A 2 g capacitor, 10 mm in diameter and 16 mm long, hangs upright beside a drone's speed controller, and this part keeps it there through vibration and 20 g landings. It uses a post between two decks 20 mm apart, 5.5 mm thick for 5 mm at each end and waisted to 5 mm between: from the post's foot centre the can's axis is 5.1 mm inboard and 7.5 mm forward, its base is 3.5 mm up, and the upper deck has a blind hole, 3.2 mm wide and 2.2 mm deep, 7.6 mm inboard of the post. Two wires leave the base 5 mm apart, motor leads pass close by at the lower deck, and the can is dropped in from above before the upper deck goes on; we need 300 a year.

The upper deck closes over the can with 0.5 mm to spare, so the holder needs only a ring and something to stand on. The ring is 9 mm high with a 10.4 mm bore, and the can drops in from above. That holds for a can of just 10 x 16 mm. Makers allow one up to 10.5 mm thick and 17 to 17.5 mm long, which would jam in the ring and hold the deck up by as much as 1 mm, so the cans are ordered to at most 10.2 mm by 16.4 mm, and each is gauged before it goes in.

The can's vent is in its top and needs 2 mm free above it. The upper deck's hollow edge leaves about two fifths of the top open, but over the rest there is only 0.5 mm, which is 1.5 mm too little. The deck's designer is therefore asked for a notch 7 mm wide, round the can's axis and out to that edge; the rim left beside it still keeps the can in. The notch alone would run 0.4 mm into the pocket in the deck's underside and cut away the 2.8 mm rib between that pocket and the edge, so the same designer is asked to draw the pocket back 3.4 mm, to end 3 mm short of the notch. The holder needs no change for this, but it must not fly under a deck without the notch.

Below the ring a finger 7 mm wide runs down between can and post, hollowed to fit both, which leaves it about 0.9 mm thick at its middle. Its toe reaches only about 2 mm under the can, which leaves the two wires free. The finger leans on the post, and its foot ends 0.3 mm above the lower deck, so a hard landing cannot push the holder far down. The foot stays within 4.2 mm of the post's centre to leave the motor leads room.

A 3 mm peg, 1.8 mm high, enters the upper deck and stops the holder turning. All this is one PA12 print without tooling, and the collar is reamed to 5.45 mm to grip the post. Its gripping ring is printed at 5.1 mm, which leaves the reamer 0.35 mm. Such prints stray by 0.2 mm or more, so from a ring printed at 5.4 mm, with 0.05 mm to ream, some would come out too wide to grip.

The part in CadQuery (millimetres):

```python
"""Capacitor holder. The can stands on a toe, whose finger leans on the post and ends 0.3 mm above the lower deck; the upper deck keeps the can in.

The origin is the drone's: the post's foot centre is at (-24.6, 22, 18.5), inboard is +x, forward is +y and up is +z.
"""

import math
import cadquery as cq

ARM_T = 5
DECK_T = 2.5
ARM_Z = 11
MID_Z = ARM_Z + ARM_T
DECK_Z = MID_Z + DECK_T
SHORT_POST = 20
TOP_Z = DECK_Z + SHORT_POST
LONG_POST = TOP_Z - ARM_Z
POST_D = 5.5
POST_X, POST_Y = 24.6, 22
LEAD_IN = 0.3
KEY_X, KEY_D, KEY_H = 17, 3, 1.8  # the peg that clocks the holder in the upper deck
FIT, END_PLAY = 0.2, 0.3
GRIP, REAM_STOCK = 0.05, 0.35  # bores that grip are drawn as printed, and then cut this much larger, which is more than a print strays
GRIP_L, GRIP_AT = 3, 2.2  # a reamed ring in each collar grips its standoff, this far from the end
TOE_L, FINGER_W, FINGER_T = 2, 7, 2.6  # the finger bears 20 N
SLEEVE_D, KEY_ARM_D, KEY_ARM_H = 8.4, 4.8, 2.5
CAP_AT = (-19.5, 29.5, 22)
CAP_D = 10  # the cans are gauged to at most 10.2 x 16.4
CAP_RING_D = 13.2
CAP_RING_H = 9
CAP_ARM_H = 4.5
CRADLE_WALL = 1.2

POST = (-POST_X, POST_Y)
KEY = (-KEY_X, POST_Y)


def polar(r, angle):
    return r * math.cos(angle), r * math.sin(angle)


def belt(a, b, height):
    """A plate that hangs from the top plate, inside a belt round two circles (x, y, r)."""

    def spot(circle, angle):
        dx, dy = polar(circle[2], angle)
        return circle[0] + dx, circle[1] + dy

    heading = math.atan2(b[1] - a[1], b[0] - a[0])
    lean = math.acos((a[2] - b[2]) / math.dist(a[:2], b[:2]))
    return (
        cq.Workplane("XY", origin=(0, 0, TOP_Z))
        .moveTo(*spot(a, heading + lean))
        .threePointArc(spot(a, heading + math.pi), spot(a, heading - lean))
        .lineTo(*spot(b, heading - lean))
        .threePointArc(spot(b, heading), spot(b, heading + lean))
        .close()
        .extrude(-height)
    )


def post_bore():
    """What a collar leaves free for its standoff, round the middle of its gripping ring."""
    clear, grip = POST_D / 2 + FIT, (POST_D - GRIP - REAM_STOCK) / 2
    half = [(grip, GRIP_L / 2), (clear, GRIP_L / 2 + LEAD_IN), (clear, LONG_POST), (0, LONG_POST)]
    return (
        cq.Workplane("XZ")
        .polyline([(r, -z) for r, z in reversed(half)] + half)
        .close()
        .revolve(360, (0, 0), (0, 1))
    )


def key_arm():
    """From the top of a front standoff to the peg that stands in the top plate."""
    peg = (
        cq.Workplane("XY", origin=(*KEY, TOP_Z))
        .circle(KEY_D / 2)
        .extrude(KEY_H)
        .faces(">Z")
        .edges()
        .chamfer(LEAD_IN)
    )
    return belt((*POST, SLEEVE_D / 2), (*KEY, KEY_ARM_D / 2), KEY_ARM_H).union(peg)


(x, y, z), bore = CAP_AT, (CAP_D + 2 * FIT) / 2


def finger(bottom, height):
    """A length of the finger, with the toe's depth, on the side of the can that faces the post."""
    towards_post = cq.Plane(origin=(x, y, bottom), xDir=(POST[0] - x, POST[1] - y, 0), normal=(0, 0, 1))
    return (
        cq.Workplane(towards_post)
        .center(bore - TOE_L + (TOE_L + FINGER_T) / 2, 0)
        .rect(TOE_L + FINGER_T, FINGER_W)
        .extrude(height)
    )


ring = cq.Workplane("XY", origin=(x, y, TOP_Z)).circle(CAP_RING_D / 2 - 0.1).extrude(-CAP_RING_H)

# the phase leads pass round its foot
foot_z = DECK_Z + END_PLAY
foot_h = z - CRADLE_WALL - foot_z
foot = finger(foot_z, foot_h).intersect(
    cq.Workplane("XY", origin=(*POST, foot_z)).circle(SLEEVE_D / 2).extrude(foot_h)
)

can = cq.Workplane("XY", origin=CAP_AT).circle(bore).extrude(SHORT_POST)

result = (
    belt((*POST, SLEEVE_D / 2), (x, y, CAP_RING_D / 2), CAP_ARM_H)
    .union(key_arm())
    .union(ring)
    .union(finger(z - CRADLE_WALL, TOP_Z - z))
    .union(foot)
    .cut(can)
    .cut(post_bore().translate((*POST, TOP_Z - GRIP_AT)))
)
```
